Two motors sit in the dry, sealed housing of a pool robot. This part holds both, and is fitted with them before it goes in.

Datum in mm: x right from the middle, y forward, z up.
- The housing has four bosses with faces at z 86, at x ±72.5, y −56 and −110. Its room spans x ±79, y −118 to −48.
- Pump motor, 1.03 kg, upright on z 86 at x 0, y −86: 57 across, pilot 16, two M4 holes at x ±20. Its tags reach 7 down at x ±8, y −107.
- Gear motor, 0.41 kg, along x at y −69.2, z 61.1: 36 across, mounting face at x 50 with its body to the left, pilot 22, four M3 on a 28 circle.
- Its gear, at x 62.5 to 68.5, pushes sideways with up to 106 N.
- A 10 mm shaft crosses at y −99.1, z 63.2.
- Leads pass down at x −54, y −101.
- The motors give off 23 W.
- 60,000 a year.

The gears only mesh well if the gear motor stays square to its shaft, in warm air. So I take glass-filled nylon, injection moulded, and put the material into ribs.

A 3 mm plate, 155 by 69 mm, lies under the bosses and carries the pump motor on top. Ribs 7.5 mm high along its long edges stiffen it between the screws.

A 3 mm cheek hangs from it at x 50 and takes the gear motor's face, with a 22.1 mm hole for the pilot. The tooth force acts 15.5 mm from the motor's mounting face, 106 × 15.5 = 1.6 N m, and would bend a bare wall. Two gussets tie the cheek to the plate. They are 37 mm deep at the cheek and taper along the plate's underside. The motor lies between them, and the rear one clears the crossing shaft by 1.2 mm.

The rear gusset's middle lies at y −92, 6 mm behind the pump motor's M4 screws. Half its 2.2 mm thickness and the 0.7 mm fillet at its root take 1.8 mm of that, and the 8 mm screw heads take 4 mm, which leaves 0.2 mm. With the gusset 0.7 mm further forward, the fillet would reach 0.5 mm under the heads, and they wouldn't sit flat.

One slot frees the pump motor's tags, and another, 22 by 14 mm, passes the leads.

CAD program (FreeCAD, mm):

```python
"""Motor carrier."""

import math
import FreeCAD as App
import Part
from FreeCAD import Vector

DRAFT = 1  # degrees, wherever the shape gives none
ROOT = 0.7
FAR = 200  # cutting bodies reach this far from the middle
CLEAR = 3.9
WHEELBASE = 260
REAR_R, FRONT_R = 57, 52  # over the lugs, and so the heights of the axles
REAR_Y = -WHEELBASE / 2
RAKE = -math.degrees(math.atan((REAR_R - FRONT_R) / WHEELBASE))  # of the line through both axles
MODULE = 1.5
RING_TEETH = 58
PINION_TEETH = 16
BLOCK_MODULE = 2
BLOCK_TEETH = 15
SHAFT_ANGLE = RAKE + 2 * 360 / RING_TEETH  # from the rear axle to the cross shaft
SHAFT_OFF = MODULE * (RING_TEETH - PINION_TEETH) / 2
SHAFT_Y, SHAFT_Z = REAR_Y + SHAFT_OFF * math.cos(math.radians(SHAFT_ANGLE)), REAR_R + SHAFT_OFF * math.sin(math.radians(SHAFT_ANGLE))
MOTOR_ANGLE = -4  # from the cross shaft to the gear motor
MOTOR_OFF = BLOCK_MODULE * BLOCK_TEETH
MOTOR_Y, MOTOR_Z = SHAFT_Y + MOTOR_OFF * math.cos(math.radians(MOTOR_ANGLE)), SHAFT_Z + MOTOR_OFF * math.sin(math.radians(MOTOR_ANGLE))
PUMP_Y = -86
CARRIER_Z, CARRIER_T, CARRIER_SCREWS, CHEEK_X = 86, 3, ((72.5, -56), (72.5, -110)), 50
CARRIER_Y, CARRIER_RIB, GUSSETS_Y = (-117.4, -48.6), (2.2, 7.5, 66), (-92, -49.7)  # its edges; thickness, height and half length of its ribs; the rear gusset's fillet clears the heads of the pump motor's screws
PUMP_BOSS = 22
PUMP_HOLES = 20
PUMP_TAGS = (8, -21)
MOTOR_BOSS = 22
MOTOR_PCD = 28
SOCKET_AT = (-54, -101)
UP = Vector(0, 0, 1)
RIGHT = Vector(1, 0, 0)


def tan(degrees):
    return math.tan(math.radians(degrees))


def polar(radius, degrees):
    return radius * math.cos(math.radians(degrees)), radius * math.sin(math.radians(degrees))


def both(*places):
    """Places on the right, and the same on the left."""
    return [(side * p[0], *p[1:]) for p in places for side in (1, -1)]


def prism(points, direction):
    """A closed outline, extruded."""
    return Part.Face(Part.makePolygon(points + [points[0]])).extrude(direction)


def slab(points, start=-FAR, width=2 * FAR):
    """A side outline (y, z), extruded across the robot."""
    return prism([Vector(start, y, z) for y, z in points], Vector(width, 0, 0))


def profile(points):
    """A front outline (x, z), extruded along the robot."""
    return prism([Vector(x, -FAR, z) for x, z in points], Vector(0, 2 * FAR, 0))


def taper(span, start, end, inset):
    """The outline over a span that narrows by an inset at each side from start to end."""
    return [(span[0], start), (span[1], start), (span[1] - inset, end), (span[0] + inset, end)]


def plate(a, b, radius):
    """A piece of the carrier's plate over the spans a and b, with round corners."""
    box = Part.makeBox(a[1] - a[0], b[1] - b[0], CARRIER_T, Vector(a[0], b[0], CARRIER_Z - CARRIER_T))
    return box.makeFillet(radius, [e for e in box.Edges if e.BoundBox.ZLength > CARRIER_T / 2])


def pin(at, d, length, axis=UP):
    return Part.makeCylinder(d / 2, length, Vector(*at), axis)


def motor_screws():
    return [(MOTOR_Y + polar(MOTOR_PCD / 2, a)[0], MOTOR_Z + polar(MOTOR_PCD / 2, a)[1]) for a in range(45, 360, 90)]


def make_motor_carrier():
    """The pump motor stands on its ribbed plate. The gear motor hangs on its cheek, between two gussets."""
    low, wide, (thick, high, long), foot = CARRIER_Z - CARRIER_T, CARRIER_SCREWS[0][0], CARRIER_RIB, MOTOR_Z - 15
    base = plate((-wide - 5, wide + 5), CARRIER_Y, 6)
    bodies = []
    start, end = CARRIER_Z - 0.5, CARRIER_Z + high
    inset = (end - start) * tan(DRAFT)
    for span in ((CARRIER_Y[0], CARRIER_Y[0] + thick), (CARRIER_Y[1] - thick, CARRIER_Y[1])):
        bodies.append(slab(taper(span, start, end, inset)).common(profile(taper((-long, long), start, end, inset))))
    span = (GUSSETS_Y[0] - thick / 2, GUSSETS_Y[1] + thick / 2)
    bodies.append(slab(taper(span, low, foot, 0.4), CHEEK_X, CARRIER_T))
    gusset = profile([(CHEEK_X + 1, low), (CHEEK_X + 1, foot), (CHEEK_X - 5, foot), (-10, low - 6), (-long, low - 3), (-long, low)])
    for y in GUSSETS_Y:
        bodies.append(gusset.common(slab(taper((y - thick / 2, y + thick / 2), low, foot, 0.4))))
    part = base.multiFuse(bodies).removeSplitter()

    # the long inside corners: along the ribs, under the plate, and between cheek and gussets
    roots = []
    for edge in part.Edges:
        c = edge.CenterOfMass
        if edge.Length < 30 or not CARRIER_Y[0] + 1 < c.y < CARRIER_Y[1] - 1 or not -long < c.x < CHEEK_X + 1:
            continue
        on_plate = min(abs(c.z - low), abs(c.z - CARRIER_Z)) < 0.01
        on_cheek = abs(c.x - CHEEK_X) < 0.01 and c.z > foot + 1
        if on_plate or on_cheek:
            roots.append(edge)
    part = part.makeFillet(ROOT, roots)

    cuts = [pin((CHEEK_X, MOTOR_Y, MOTOR_Z), MOTOR_BOSS + 0.1, 5, RIGHT)]
    cuts += [pin((CHEEK_X, y, z), 3.3, 5, RIGHT) for y, z in motor_screws()]
    cuts.append(pin((0, PUMP_Y, low - 0.5), PUMP_BOSS - 5.9, CARRIER_T + 0.5))
    cuts += [pin((x, PUMP_Y, low), 4.4, CARRIER_T) for x in (PUMP_HOLES, -PUMP_HOLES)]
    cuts += [pin((x, y, low), CLEAR, CARRIER_T) for x, y in both(*CARRIER_SCREWS)]
    for at, size in (((0, PUMP_Y + PUMP_TAGS[1]), (26, 9)), (SOCKET_AT, (22, 14))):  # for the leads
        cuts.append(plate(*[(c - s / 2, c + s / 2) for c, s in zip(at, size)], 3))
    return part.cut(cuts).removeSplitter()


result = make_motor_carrier()
Part.show(result)
```
